A fixed axle carries the track idler of a sprayer and slides with it in two slotted side plates when the track is tensioned. Measured each way from the track's middle: a spacer tube of 21 mm bore between the bearings' inner rings reaches to 43 mm, a bearing of 20 mm bore lies at 43 to 57 mm, a loose spacer ring reaches to 68.7, the plate with its 20.4 mm slot lies at 69 to 74, and a tensioning angle with a 20.5 mm hole at 74 to 79. The axle must clamp this whole stack endwise from both sides, take 5.7 kN of track pull through the bearings into the angles, and survive mud; 600 a year are needed.

The bearings set the diameter, so I turn the journal to 19.98 mm. Each bearing passes 2.85 kN to an angle whose middle lies 26.5 mm further out. That is 76 N m, or 97 MPa in a 20 mm bar, which C45 carries well.

Clamping decides the length. The ends are threaded M16 for lock nuts, and the journal stops at 78 mm, 1 mm short of the angle's outer face. The nuts therefore press on the angles. The plates can close the 0.3 mm gap at each spacer before a washer could touch the shoulder.

Each thread runs 25 mm past the angle, enough for a washer and a full lock nut. Overall the axle is 208 mm long and the same at both ends, so it can't be fitted the wrong way round. Centre holes in the ends support it on the lathe. It is zinc plated.

The part in OpenSCAD (millimetres):

```openscad
// Idler axle.

$fn = 96;

PLATE_OUT = 74;
AXLE_FIT = 19.98;
AXLE_THREAD = 16;
AXLE_END = 25;
CENTRE_D = 6;
BLOCK_T = 5;

// Corners (radius, z) of one M16 end, from its centre hole to the journal; the washer lies at face.
function axle_end(shoulder, face) =
    let (tip = face + AXLE_END, r = AXLE_THREAD / 2)
    [
        [0, tip - CENTRE_D / 2 * sqrt(3)],
        [CENTRE_D / 2, tip],
        [r - 1.5, tip],
        [r, tip - 1.5],
        [r, shoulder],
        [AXLE_FIT / 2 - 0.5, shoulder],
        [AXLE_FIT / 2, shoulder - 0.5]
    ];

IDLER_ENDS = [for (i = [0:1]) [PLATE_OUT + BLOCK_T - 1, PLATE_OUT + BLOCK_T]];

module axle(outer, inner) {
    top = axle_end(outer[0], outer[1]);
    bottom = axle_end(inner[0], inner[1]);
    rotate_extrude()
        polygon(concat(
            top,
            [for (i = [len(bottom) - 1:-1:0]) [bottom[i][0], -bottom[i][1]]]
        ));
}

axle(IDLER_ENDS[0], IDLER_ENDS[1]);
```
